In a leaf shutter, one ring opens both blades together by turning 13° clockwise. Design that ring; 1,000 a year.

Datum: the lens axis, ring at rest, seen from the front, angles counter-clockwise from the right. The ring turns in a 50.4 mm bore, in a space 1.1 mm high. Light needs 15.6 mm clear at the centre. Two fixed 2 mm posts pass through the space at radius 21, at 90° and 270°.

The ring carries five 2 mm pins:
- blade drive: radius 16 at 90° and 270°
- trip: 20 at 300°
- spring: 21 at 238°, pulled with 0.6 N at rest
- time prop: 15 at 18°

The user also pushes it by hand: the case has a slot for a 3 mm wide stem at −28°, and its cover reaches to radius 29.5. Exposures are as short as 1/100 s, so it must start and stop quickly. No lubricant near the lens.

Low inertia matters most, so the ring is 1 mm aluminium sheet, laser cut and anodised black. That leaves 0.1 mm of height to run in, and 0.1 mm all round at 50.2 mm diameter.

Three curved windows, 5.4 mm wide at radius 20.8, take away about 510 of the disc's 1,770 mm², far from the axis where mass costs most speed. Two of them also let the fixed posts through over the full 13°. The lands between them fall where the trip pin, the spring pin and the hand lever need metal. A 1.6 mm rim remains outside.

The centre hole is 16.4 mm, just clear of the light. The five pin holes are reamed to 1.98 mm, so the pins press in.

The hand lever is part of the same cut: a 3 mm stem with a round end, 4.8 mm across, centred at radius 32.5 where a finger can reach it.

The part in CadQuery (millimetres):

```python
"""Blade ring."""

from math import cos, radians, sin
import cadquery as cq

CASE_R = 29
APERTURE = 15.6
RING_OUT = 25.2
BLADE_PIN = 16
BULB_LEVER = -28
TRIP_AT, ANCHOR_AT, TIME_AT = (20, -60), (21, 238), (15, 18)  # the blade ring's pins: radius, angle


def polar(r, angle, about=(0, 0)):
    return (about[0] + r * cos(radians(angle)), about[1] + r * sin(radians(angle)))


def arc_slot(r, start, turn, width):
    end, half = start + turn, width / 2
    return (
        cq.Workplane("XY")
        .moveTo(*polar(r + half, start))
        .threePointArc(polar(r + half, start + turn / 2), polar(r + half, end))
        .threePointArc(polar(half, end + 90, polar(r, end)), polar(r - half, end))
        .threePointArc(polar(r - half, start + turn / 2), polar(r - half, start))
        .threePointArc(polar(half, start - 90, polar(r, start)), polar(r + half, start))
        .close()
        .extrude(1)
    )


PIN_HOLE = 2 - 0.02  # Reamed to grip a dowel pin.
STEM = 1.5

BLADE_PINS = [polar(BLADE_PIN, a) for a in (90, -90)]
TRIP_PIN, ANCHOR_PIN, TIME_PIN = (polar(*at) for at in (TRIP_AT, ANCHOR_AT, TIME_AT))
RING_WINDOWS = ((-10, 115), (133, 85), (256, 26))  # start, sweep


def driving_ring(r, lever, slots, at, width):
    inner, outer = r - 2, CASE_R + 3
    arm = (
        cq.Workplane("XY")
        .moveTo((inner + outer) / 2, 0)
        .rect(outer - inner, 2 * STEM)
        .extrude(1)
        .union(cq.Workplane("XY").moveTo(CASE_R + 3.5, 0).circle(2.4).extrude(1))
        .rotate((0, 0, 0), (0, 0, 1), lever)
    )
    body = (
        cq.Workplane("XY")
        .circle(r - 0.1)
        .circle(APERTURE / 2 + 0.4)
        .extrude(1)
        .union(arm)
    )
    for start, turn in slots:
        body = body.cut(arc_slot(at, start, turn, width))
    return body


ring = driving_ring(RING_OUT, BULB_LEVER, RING_WINDOWS, 20.8, 5.4)
pin_holes = (
    cq.Workplane("XY")
    .pushPoints([*BLADE_PINS, TRIP_PIN, ANCHOR_PIN, TIME_PIN])
    .circle(PIN_HOLE / 2)
    .extrude(1)
)

result = ring.cut(pin_holes)
```
